A mains unit of up to 10 kg is carried in one hand by a low handle on its cover. This part carries the load inside the handle, which lies low at rest and rises when lifted.

Datum: the cover's top, midway between two round spacers, 6 across and 4 high, 134 apart. The spacers guide the part's ends and finally stop them.

A cap covers each end from 51 to 84.8 out. Inside it is 23 wide and 5.2 high, and 4 high at the spacer.

A soft grip, 20 wide, surrounds the middle 122. It reaches 1.5 below the part's centreline and 3.1 above.

At rest the handle may stand 25 above the cover. Lifted, it must leave 25 under the grip for the fingers. The proof load is 355 N upward at the middle. Indoor use; 10,000 a year.

The handle must be lower at rest than in use, so the part has to change shape and come back. A thin strip of hardened spring steel does that without a hinge. It is 14 x 0.6, blanked, pressed to its arch, then hardened.

The arch has a radius of 70 on top and 35° flanks, and runs into flat ends. It rises 17.8, so the grip's top is at 22.4.

Each end has a slot 6.4 wide and 11.4 long, in which the 6 mm spacer can travel 5. As both ends slide inward, the middle rises by an estimated 10, which leaves about 28 for the fingers. Then the slots end on the spacers, which take the load.

Beside a slot 7.6 x 0.6 = 4.6 mm² is left. Half the load at 35° pulls with 178 / sin 35° = 310 N, or 68 MPa before bending.

The ends stop 3.8 short of the caps' end walls.

The model, in build123d:

```python
"""Handle strip. Its origin is midway between the spacers, in the middle of the flat ends' thickness: 1.5 above the cover's top."""

import math
from build123d import *

SPACER_D = 6
HANDLE_PITCH = 134
ARCH_R, ARCH_ROOT_R, ARCH_ANGLE, ARCH_FLANK = 70, 22, 35, 2
ARCH_SPAN = 2 * ((ARCH_R + ARCH_ROOT_R) * math.sin(math.radians(ARCH_ANGLE)) + ARCH_FLANK * math.cos(math.radians(ARCH_ANGLE)))
STRIP_W, STRIP_T, STRIP_SPAN, STRIP_CORNER_R = 14, 0.6, 162, 3
STRIP_SLOT = SPACER_D + 0.4
STRIP_SLIDE = 5  # of each end on its spacer
SIDES = (-1, 1)


def arch_path(span):
    """The middle of the handle strip, and the plane across its end: three arcs, and flat ends out to the span."""
    run, rise = math.sin(math.radians(ARCH_ANGLE)), 1 - math.cos(math.radians(ARCH_ANGLE))
    knee_y, knee_z = ARCH_SPAN / 2 - ARCH_ROOT_R * run, ARCH_ROOT_R * rise
    bow_y, bow_z = ARCH_R * run, knee_z + ARCH_FLANK * run
    with BuildLine(Plane.YZ) as path:
        for side in SIDES:
            TangentArc((side * ARCH_SPAN / 2, 0), (side * knee_y, knee_z), tangent=(-side, 0))
            Line((side * knee_y, knee_z), (side * bow_y, bow_z))
            Line((side * ARCH_SPAN / 2, 0), (side * span / 2, 0))
        RadiusArc((-bow_y, bow_z), (bow_y, bow_z), ARCH_R)
    return path.wire(), Plane.XZ.offset(span / 2)


path, start = arch_path(STRIP_SPAN)
with BuildPart() as strip:
    with BuildSketch(start):
        Rectangle(STRIP_W, STRIP_T)
    sweep(path=path)
    ends = strip.edges().filter_by(Axis.Z).group_by(Axis.Y)
    fillet(ends[0] + ends[-1], STRIP_CORNER_R)
    with BuildSketch():
        with GridLocations(0, HANDLE_PITCH + STRIP_SLIDE, 1, 2):
            SlotCenterToCenter(STRIP_SLIDE, STRIP_SLOT, rotation=90)
    extrude(amount=STRIP_T, both=True, mode=Mode.SUBTRACT)

result = strip.part
```
